We need the cross wall inside a welded floor bed that carries a travelling portal. The bed is a long box. Taking the top of its bottom plate as zero, the deck's underside is at 187.4 mm, and the side walls' inner faces are 210 mm either side of the middle. The wall has to keep that box square and hold up the deck between the sides.

Two guide rails run along the deck, 115 mm either side of the middle. When the portal stands over the wall, each presses down with up to 10 kN. A 30 mm mains cable and a 10 mm signal line run along the bed near its middle, 90 to 100 mm up, and must pass with room to be pulled through. The machine stands indoors. We use 216 a year.

The wall has to fill a space of 420 x 187.4 mm and let two cables by. A flat plate does both, so I laser-cut it from 10 mm S235, and its outline then locates deck and sides for welding.

The cable opening is one round hole, 90 mm across, centred 90 mm above the bottom plate. Both cables pass side by side with room for a pulling head, and a round hole has no corner to start a crack. A bare laser-cut rim would chafe the mains cable, which is pulled over it and then rests on it. So I have the rim deburred on both faces before welding, and edge trim for 10 mm plate pushed on after painting, through the windows in the bed's side walls, before any cable is pulled. The trim takes up to 5 mm all round, and the 80 mm left is twice the cables' 30 + 10 = 40 mm.

The weakest level section runs through that hole: (420 - 90) x 10 = 3,300 mm². Two rails at 10 kN give 20,000 / 3,300 = 6 MPa. Strength is no issue; the thickness serves welding and keeps the plate flat. It needs no threads, bends or machining, which suits 216 pieces a year.

The part in FreeCAD (millimetres):

```python
"""Bed diaphragm. Heights count from the shop floor: the top of the bottom plate, the brief's zero, lies at z = 75."""

import FreeCAD as App
import Part
from FreeCAD import Vector

BACK = Vector(0, 1, 0)

GRIND = 0.4  # the seats of rails and racks are ground after welding, as no mill here takes the weldments
BED_UNDER = 55
BED_SOLE_T = 20
DECK_T = 20 - GRIND
DECK_TOP = 282
WEB_T = 10
WEB_X = 215
BED_FLOOR, DECK_UNDER = BED_UNDER + BED_SOLE_T, DECK_TOP - DECK_T
BED_DUCT, BED_DUCT_Z = 90, 165  # its rim is deburred, and takes edge trim for 10 mm plate after painting


def bed_bulkhead(t):
    width = 2 * WEB_X - WEB_T
    plate = Part.makeBox(width, t, DECK_UNDER - BED_FLOOR, Vector(-width / 2, -t / 2, BED_FLOOR))
    duct = Part.makeCylinder(BED_DUCT / 2, t, Vector(0, -t / 2, BED_DUCT_Z), BACK)
    return plate.cut(duct)


result = bed_bulkhead(WEB_T)
Part.show(result)
```
